A 15 mm conduit that brings the leads to a robot's last motor must be held beside that motor, so that the motion of the wrist doesn't pull on the plugs. The housing offers a milled pad with two M4 threads, 9 mm above and below its centre. From that centre, the conduit's clamp has to stand 46 mm to the rear and 22 mm up. Its foot is 14 mm long and 28 mm high, with two M4 inserts 18 mm apart, one above the other, which are screwed from behind. The motor's flank lies 20 mm behind the plane of the pad. The conduit's pull is light but repeats with every cycle. 300 robots a year need one each.

Pad and clamp face the same way and lie in one plane, so a flat plate joins them without a bend. It is laser cut from 3 mm DC01 and powder coated.

One end is a foot 19 mm wide and 32 mm high over the two pad screws. The other is a field 32 mm high that backs the clamp's whole foot, with 2 to 3 mm to spare. A slanting neck at least 24 mm wide runs between them, because the conduit's pull bends and twists the plate there.

The clamp's screws go in from behind, so it is fitted to the plate first. Their 4 mm heads then stand in the 20 mm gap to the motor. All four holes are 4.5 mm, for M4. The four square corners are rounded to 4 mm, so they don't cut leads or hands.

The part in FreeCAD (millimetres):

```python
"""J6 clamp plate."""

import math
import FreeCAD as App
import Part
from FreeCAD import Vector

CLEAR = {3: 3.4, 4: 4.5, 5: 5.5, 6: 6.6, 8: 9, 10: 11, 12: 13.5, 14: 15.5}  # ISO 273, medium
J6_BRACKET_SCREWS = [(0, -9), (0, 9)]
CONDUIT, WRIST_CONDUIT = 30, 15
CLAMP = {CONDUIT: (24, 44, 32, 15, 5), WRIST_CONDUIT: (14, 28, 15, 9, 4)}  # long, wide, height of the bore, screws from the middle, screw
BRACKET_THICK = 3
J6_PLATE, J6_PLATE_CLAMP = [(-9, -16, 4), (10, -16), (36, 6), (56, 6, 4), (56, 38, 4), (30, 38), (10, 16), (-9, 16, 4)], (46, 22)


def polar(radius, angle):
    return radius * math.cos(math.radians(angle)), radius * math.sin(math.radians(angle))


def outline(corners):
    """A polygon through (x, y); a corner (x, y, radius) is rounded."""
    points = [Vector(c[0], c[1], 0) for c in corners]
    arcs = []
    for i, c in enumerate(corners):
        p = points[i]
        if len(c) == 2:
            arcs.append((p,))
            continue
        radius = c[2]
        u = (points[i - 1] - p).normalize()
        v = (points[(i + 1) % len(points)] - p).normalize()
        half = u.getAngle(v) / 2
        reach = radius / math.tan(half)
        middle = p + (u + v).normalize() * (radius / math.sin(half) - radius)
        arcs.append((p + u * reach, middle, p + v * reach))
    edges = []
    for i, arc in enumerate(arcs):
        edges.append(Part.LineSegment(arcs[i - 1][-1], arc[0]).toShape())
        if len(arc) == 3:
            edges.append(Part.Arc(*arc).toShape())
    return Part.Face(Part.Wire(edges))


def pierced(shape, *holes):
    """A flat outline less (diameter, spots) holes."""
    for d, spots in holes:
        for x, y in spots:
            circle = Part.Circle(Vector(x, y, 0), Vector(0, 0, 1), d / 2)
            shape = shape.cut(Part.Face(Part.Wire(circle.toShape())))
    return shape


def clamp_spots(conduit, at, turn):
    """The two screws of a conduit clamp whose bore runs at that angle."""
    return [(at[0] + u, at[1] + v) for u, v in (polar(way * CLAMP[conduit][3], turn + 90) for way in (-1, 1))]


def j6_plate_outline():
    return pierced(outline(J6_PLATE), (CLEAR[4], J6_BRACKET_SCREWS + clamp_spots(WRIST_CONDUIT, J6_PLATE_CLAMP, 0)))


sketch = j6_plate_outline()
thick = BRACKET_THICK

result = sketch.extrude(Vector(0, 0, thick))
Part.show(result)
```
